Please design the rear cover of a robot's wheeled base. Datum: floor under the middle of the drive axle; x sideways, y back, z up.

It meets a front cover at y = -88 and slides on from behind. Below it is a bumper, 452 wide, tail at y = 280, top at z = 57.5; stay inside its outline. Above is a body shell whose lower edge is at z = 183 and whose back reaches y = 241.

M4 screws enter steel ears at x = +-212, y = -76, 84 and 108, z = 68. Drilled blocks bonded to the ears fill the gap to the cover's inside. Side panels need 13 mm holes at y = -70 and 150, z = 90. Charging strips need an upright flat 160 wide at the back, with M3 screws at x = +-20 and +-64, z = 158.

Inside, wheels and their end screws reach x = +-201 and z = 160. Equipment rises through the top within x = +-164 up to y = 125, +-160 up to y = 158, +-132 up to y = 176 and +-72 up to y = 191. Expect kicks, trolleys and mopping. 120 a year.

At 120 a year a panel this size suits vacuum forming: 4 mm ABS, tough enough for kicks, with its walls leaning 2 degrees to leave the tool. The 4 mm is the wall after forming. The sheet stretches to about 1.6 times its area, so 4 mm sheet would end near 2.5 and leave next to nothing under the M4 countersinks, which are 2.35 deep; start from sheet of 6 to 7 mm.

It is 438 wide at the foot, inside the bumper, so the rubber meets the trolley first. The top is at 182, just under the body shell. The tail is rounded at 118 and the flanks at 45, which sheds water and forms without thin corners.

That rounded tail would leave a gap under the body shell and no flat for the charging strips. So a plinth 388 wide is formed into it, standing about 13 proud at the strips' height, with an upright face for them.

The top is routed open 344 wide and back to y = 215. It is open at the front seam too, to let the cover slide in past the equipment. Its sides run straight on to the seam at 344 wide, which leaves 8 mm a side past equipment at x = +-164; front corners of radius 160, starting at y = -38, would narrow it to 328 at the seam and leave only 0.1 mm. The front cover's opening is 328 wide at the seam, so its edge steps in by 8 mm a side there, where it touches nothing. The M4 holes are countersunk to keep heads under the skin.

CAD program (FreeCAD, mm):

```python
"""Base cover."""

import math
import FreeCAD as App
import Part
from FreeCAD import Vector

SIDES = (1, -1)
CLEAR = {3: 3.4, 4: 4.5, 5: 5.5, 6: 6.6, 8: 9}  # clearance hole for each screw size
CSK, SUNK = {3: 6.8, 4: 9}, 0.1  # countersinks for ISO 10642 heads, and how far a head lies under a shell's skin
WALL = 4
SEAM = 0.3
DRAFT = 2
BASE_W, BASE_L, BASE_Z, BASE_TOP = 438, 532, 58, 182
NOSE_R, TAIL_R, BASE_EDGE_R = 98, 118, 45
PLINTH_W, PLINTH_BACK, PLINTH_R, PLINTH_EDGE_R = 388, 236, 90, 8  # fills in under the body shell's back, 1 mm clear of it
MOUTH_R, MOUTH_FRONT, MOUTH_BACK, MOUTH_BACK_R = 172, -198, 215, 85  # the base cover's opening; its front lies past the seam, so its sides reach the seam straight
NOSE_SEAM = -88  # nose cover and base cover meet under the side covers, and slide off forward and backward
FLANK_SCREW_Y = 12
FLANK_SCREW_Z = 68
MAGNET_D = 12
MAGNET_BASE = [(-70, 90), (150, 90)]  # y, z
CONTACT_Z = 158
CONTACT_PITCH = 84
CONTACT_SCREWS = 44
BUMPER_Y = 4
BAND_EAR_Y = NOSE_SEAM - BUMPER_Y


def drafted(z):
    """How far the drafted walls have moved in at height z."""
    return (z - BASE_Z) * math.tan(math.radians(DRAFT))


def base_body(out=0):
    top = BASE_TOP + out
    x, y = BASE_W / 2 + out, BASE_L / 2 + out
    inset = drafted(top)
    # a wedge narrows along y, so it is turned upright
    body = Part.makeWedge(-x, BASE_Z, -y, -y + inset, -x + inset,
                          x, top, y, y - inset, x - inset)
    body = body.rotated(Vector(0, 0, 0), Vector(1, 0, 0), 90)
    for end, radius in ((-1, NOSE_R), (1, TAIL_R)):
        edges = [e for e in body.Edges
                 if abs(e.CenterOfMass.z - top) < 1e-3 and abs(e.CenterOfMass.x) < 1e-3 and e.CenterOfMass.y * end > 0]
        body = body.makeFillet(radius + out, edges)
    flanks = sorted(body.Faces, key=lambda f: f.CenterOfMass.x)
    edges = [e for f in (flanks[0], flanks[-1]) for e in f.Edges if e.CenterOfMass.z > BASE_Z + 1]
    return body.makeFillet(BASE_EDGE_R + out, edges)


def rounded_rectangle(width, length, radius, y, z):
    """A level outline with round corners, its middle at (0, y, z)."""
    dx, dy = width / 2 - radius, length / 2 - radius
    corners = [(dx, dy), (-dx, dy), (-dx, -dy), (dx, -dy)]
    arcs = [Part.makeCircle(radius, Vector(cx, y + cy, z), Vector(0, 0, 1), 90 * k, 90 * (k + 1))
            for k, (cx, cy) in enumerate(corners)]
    edges = []
    for k, arc in enumerate(arcs):
        following = arcs[(k + 1) % 4]
        edges += [arc, Part.makeLine(arc.Vertexes[-1].Point, following.Vertexes[0].Point)]
    return Part.Wire(edges)


def plinth(out=0):
    top = BASE_TOP + out
    outlines = []
    for z in (BASE_Z, top):
        grow = out - drafted(z)
        outlines.append(rounded_rectangle(PLINTH_W + 2 * grow, 2 * (PLINTH_R + 20 + grow), PLINTH_R + grow,
                                          PLINTH_BACK - PLINTH_R - 20, z))
    body = Part.makeLoft(outlines, True, True)
    return body.makeFillet(PLINTH_EDGE_R + out, [e for e in body.Edges if e.CenterOfMass.z > top - 1e-3])


def spot(point, normal):
    """The placement at a point of a wall, with its z along the normal."""
    return App.Placement(point, App.Rotation(Vector(0, 0, 1), normal))


def side_point(side, y, z):
    return Vector(side * (BASE_W / 2 - drafted(z)), y, z)


def magnet_spots(side):
    slope = math.radians(DRAFT)
    return [spot(side_point(side, y, z), Vector(side * math.cos(slope), 0, math.sin(slope))) for y, z in MAGNET_BASE]


def contact_spots():
    slope = math.radians(DRAFT)
    return [spot(Vector((side * CONTACT_PITCH + end * CONTACT_SCREWS) / 2, PLINTH_BACK - drafted(CONTACT_Z), CONTACT_Z),
                 Vector(0, math.cos(slope), math.sin(slope)))
            for side in SIDES for end in SIDES]


def drills(holes, depth=WALL + 3):
    """The room that drilled and countersunk holes take."""
    tools = []
    for place, d, sink in holes:
        if sink:
            neck = (d - sink) / 2 - SUNK
            tool = Part.makeCylinder(d / 2, neck + depth, Vector(0, 0, -depth)).multiFuse([
                Part.makeCone(d / 2, sink / 2, -SUNK - neck, Vector(0, 0, neck)),
                Part.makeCylinder(sink / 2, 3 + SUNK, Vector(0, 0, -SUNK)),
            ]).removeSplitter()
        else:
            tool = Part.makeCylinder(d / 2, depth + 3, Vector(0, 0, -depth))
        tools.append(tool.transformed(place.toMatrix()))
    return tools


def mouth():
    height = 20
    body = Part.makeBox(2 * MOUTH_R, MOUTH_BACK - MOUTH_FRONT, height, Vector(-MOUTH_R, MOUTH_FRONT, BASE_TOP - height))
    edges = [e for e in body.Edges
             if abs(e.CenterOfMass.z - (BASE_TOP - height / 2)) < 1e-3 and e.CenterOfMass.y > MOUTH_BACK - 1e-3]
    return body.makeFillet(MOUTH_BACK_R, edges)


def flank_screws():
    """Where the two covers are screwed to the bumper band's ears, along y from its middle."""
    return [end * BAND_EAR_Y + way * FLANK_SCREW_Y for end in SIDES for way in (-1, 1)]


def flank_spots():
    return [spot(side_point(side, BUMPER_Y + y, FLANK_SCREW_Z), Vector(side, 0, 0)) for y in flank_screws() for side in SIDES]


def base_holes():
    """Each drilled hole of the base cover."""
    holes = [(place, CLEAR[4], CSK[4]) for place in flank_spots()]
    holes += [(place, MAGNET_D + 1, 0) for side in SIDES for place in magnet_spots(side)]
    holes += [(place, CLEAR[3], 0) for place in contact_spots()]
    return [hole for hole in holes if hole[0].Base.y > NOSE_SEAM]


cover = base_body().fuse(plinth()).removeSplitter()
cover = cover.cut(base_body(-WALL)).cut(plinth(-WALL))
cover = cover.cut(mouth())
cover = cover.common(Part.makeBox(BASE_W + 20, BASE_L, BASE_TOP, Vector(-BASE_W / 2 - 10, NOSE_SEAM + SEAM, 10)))
for tool in drills(base_holes()):
    cover = cover.cut(tool)

result = cover.removeSplitter()
Part.show(result)
```
